We need 30,000 a year of a small internal support for a pipette controller. It bears the speed wheel's lower end and backs the mode selector against a finger's push.

Sideways positions are from the housing's seam, heights from the middle of the holders' pockets. Along the seam, the axle and the centre of the selector's travel are in line with the middle of the pockets.

- Holders: one in each housing half, facing each other as the halves close. Pockets are 3.8 mm wide and 1.6 mm high, with mouths 11.2 mm and bottoms 13.6 mm from the seam.
- Wheel: an upright acetal axle, 3 mm in diameter, 6.2 mm right of the seam. It reaches from 2.3 mm above, where a 3.8 mm shoulder begins, to 0.2 mm below. It turns 220°.
- Selector: its flat back lies 11 mm left of the seam. Two legs, 3 mm wide and 9 mm apart, span heights of 0.1 to 2.3 mm and slide 1 mm either way from centre.
- Loads: 11 N sideways on the axle, and 11 N from the selector toward the seam.
- Indoor use, 10 to 40 °C.

Both jobs hang from the same two pockets, so one PC injection moulding does them and keeps bearing and backing face in fixed relation.

The base is a 1.4 mm plate. Its 3.6 mm wide tabs measure 27 mm from tip to tip and have 0.1 mm of play on every side. The closing housing traps them, so no screw is needed.

A 6 mm boss deepens the 3.2 mm bore to 2.9 mm, and 2.4 mm of the axle runs in it: 11 N / (3 x 2.4 mm) = 1.5 MPa. The boss ends 0.1 mm under the wheel's shoulder, so the wheel turns freely but can't drop.

A 1.3 mm wall stands 1.5 mm above the plate, 0.15 mm behind the selector. The plate's edge alone would meet only the last 0.6 mm of the legs. At the wall's top, 11 N gives 11 x 1.5 = 17 N mm, or about 5 MPa if the full width shares it. That width is 13 mm, so both legs still touch at either end of the travel.

CAD program (build123d, mm):

```python
"""Wheel carrier. The middle of the holders' pockets is at z = -11.4; y is measured from the seam, positive to the left."""

from build123d import *

RIB = 1.3
WHEEL_Y = -6.2
SLIDE_Y = 9
AXLE_D, AXLE_Z, CARRIER_Z, CARRIER_T, CARRIER_W = 3, -9.2, -11.4, 1.4, 13  # the wheel's axle runs in a carrier, which also backs the selector
TAB = (3.6, 27)

edge, under = SLIDE_Y + 1.85, CARRIER_Z - CARRIER_T / 2
with BuildPart() as carrier:
    with BuildSketch(Plane.XY.offset(under)):
        RectangleRounded(*TAB, 0.8)
        Rectangle(CARRIER_W, 2 * edge)
    extrude(amount=CARRIER_T)
    with BuildSketch(Plane.XY.offset(under)):
        with Locations((0, WHEEL_Y)):
            Circle(AXLE_D / 2 + 1.5)
        with Locations((0, edge - RIB / 2)):
            Rectangle(CARRIER_W, RIB)
    extrude(amount=AXLE_Z - under)
    with Locations((0, WHEEL_Y, AXLE_Z)):
        Hole(AXLE_D / 2 + 0.1)

result = carrier.part
```
